This closes a greased gear case under a steered wheel's spindle and carries the wheel's load into it. Datum: the steering axis, z = 0 at the case's top; the second gear shaft is at x = 54 mm.
- Case: 94 mm wide, with round ends about both shafts. Dowels of 4 mm at x = -39.5 and 93.5. M5 threads at (84.3, ±25.4). M5 screws come up from below at (-30.3, ±25.4) and (27, ±39.5).
- Spindle above: pilot 40 mm across, 4 mm long; flange with six M5 threads on a 54 mm circle, the first at 27.3° from the x axis toward +y. A 28 mm bearing ring slides in the pilot's end and must not drop out. A 12 mm shaft passes through.
- Gears turn 3 mm below z = 0. A fixed housing, 110 mm across, starts at z = 10.
- Load: 410 N upward and 70 N·m of tilt.
- Any lid must fit any case. 40 a year.

Seats and dowel holes must agree closely, so I mill it from 6061 plate. It has the case's outline, 148 × 94 mm, and is 8 mm thick, which leaves 2 mm to the housing above.

A 40 mm seat, 4.2 mm deep, centres the spindle. The 24 mm hole in its floor passes the shaft but stops the 28 mm bearing ring.

The six spindle screws go in from below. Their heads are countersunk flush, because a cap head would hit the gears 3 mm away. The tilt puts about 70 / (3 × 0.027) = 860 N on the worst one, which an M5 carries easily.

The housing covers most of the top. Only the two screws at x = 84 can be reached from above; the other four come from below into threads in this part.

One dowel has a round hole, the other a 5 × 4.03 mm slot along their line, so spacing errors never jam it.

The part in CadQuery (millimetres):

```python
"""Head lid. Heights are above the floor: the case's top, z = 0 in the brief, is z = 206 here."""

import math
import cadquery as cq

LEAD_IN = 0.5  # chamfer at seats and shaft ends
CLEAR = {3: 3.4, 4: 4.5, 5: 5.5, 6: 6.6, 8: 9}  # ISO 273 clearance holes
SINK = 2.24  # ISO 10642 head, in screw diameters
GEAR_M = 1.5
SPUR_TEETH = (32, 40)
SPUR_CENTRES = GEAR_M * sum(SPUR_TEETH) / 2
LEG_OFFSET = 48  # from the wheel's middle to the upright shaft
TRAIL = math.sqrt(SPUR_CENTRES**2 - LEG_OFFSET**2)
SHAFT_ANGLE = math.degrees(math.atan2(-LEG_OFFSET, -TRAIL))
BEARINGS = {"6901": (12, 24, 6, 15.8), "6001": (12, 28, 8, 17.1), "6002": (15, 32, 9, 20.4), "7008": (40, 68, 15, 51)}  # bore, outside, width, over the inner ring
SLIP = 0.03  # play of the second dowel across its slot
END_FLOAT = 0.2
HEAD_R = 47
HEAD_TOP = 206
HEAD_LID_T = 8
HEAD_SCREW_R = 39.5
LID_TOP = HEAD_TOP + HEAD_LID_T
SPINDLE_SCREW_R = 27
SPINDLE_PILOT = 4
SPINDLE_BORE = 24


def sin(angle):
    return math.sin(math.radians(angle))


def cos(angle):
    return math.cos(math.radians(angle))


def polar(r, angle):
    return r * cos(angle), r * sin(angle)


def circle(r, count, start=0):
    return [polar(r, start + k * 360 / count) for k in range(count)]


DOWEL_D = 4
HEAD_SCREW_END = polar(HEAD_SCREW_R, 40)
HEAD_SCREWS = [(SPUR_CENTRES + HEAD_SCREW_END[0], way * HEAD_SCREW_END[1]) for way in (-1, 1)]  # from above, clear of the housing
CASE_SCREWS = [(x, way * y) for way in (-1, 1) for x, y in ((-HEAD_SCREW_END[0], HEAD_SCREW_END[1]), (SPUR_CENTRES / 2, HEAD_SCREW_R))]  # from below, under the housing
HEAD_DOWELS = [(-HEAD_SCREW_R, 0), (SPUR_CENTRES + HEAD_SCREW_R, 0)]
DOWEL_SLOT = (DOWEL_D + 1, DOWEL_D + SLIP)  # in the lid, along the line of the dowels: the first one locates it, the second only clocks it
SPINDLE_SCREWS = circle(SPINDLE_SCREW_R, 6, 30)
SPINDLE_D = BEARINGS["7008"][0]

top = cq.Workplane("XY", origin=(0, 0, LID_TOP))
underside = cq.Workplane(cq.Plane(origin=(0, 0, HEAD_TOP), xDir=(*polar(1, -SHAFT_ANGLE), 0), normal=(0, 0, -1)))

lid = (
    cq.Workplane("XY", origin=(0, 0, HEAD_TOP))
    .center(SPUR_CENTRES / 2, 0)
    .slot2D(SPUR_CENTRES + 2 * HEAD_R, 2 * HEAD_R)
    .extrude(HEAD_LID_T)
)
lid = (
    lid.copyWorkplane(top)
    .pushPoints([(0, 0)])
    .cboreHole(SPINDLE_BORE, SPINDLE_D, SPINDLE_PILOT + END_FLOAT)  # its floor shuts in the lower centre bearing's sliding ring
    .faces(">Z")
    .edges(cq.selectors.RadiusNthSelector(0))
    .chamfer(LEAD_IN)
)
lid = (
    lid.copyWorkplane(top)
    .pushPoints(HEAD_SCREWS)
    .cskHole(CLEAR[5], SINK * 5, 90)
    .copyWorkplane(underside)
    .pushPoints(SPINDLE_SCREWS)
    .cskHole(CLEAR[5], SINK * 5, 90)
)
lid = (
    lid.copyWorkplane(top)
    .pushPoints(CASE_SCREWS)
    .hole(5)  # M5
    .pushPoints(HEAD_DOWELS[:1])
    .hole(DOWEL_D)
    .pushPoints(HEAD_DOWELS[1:])
    .slot2D(*DOWEL_SLOT)
    .cutThruAll()
)

result = lid
```
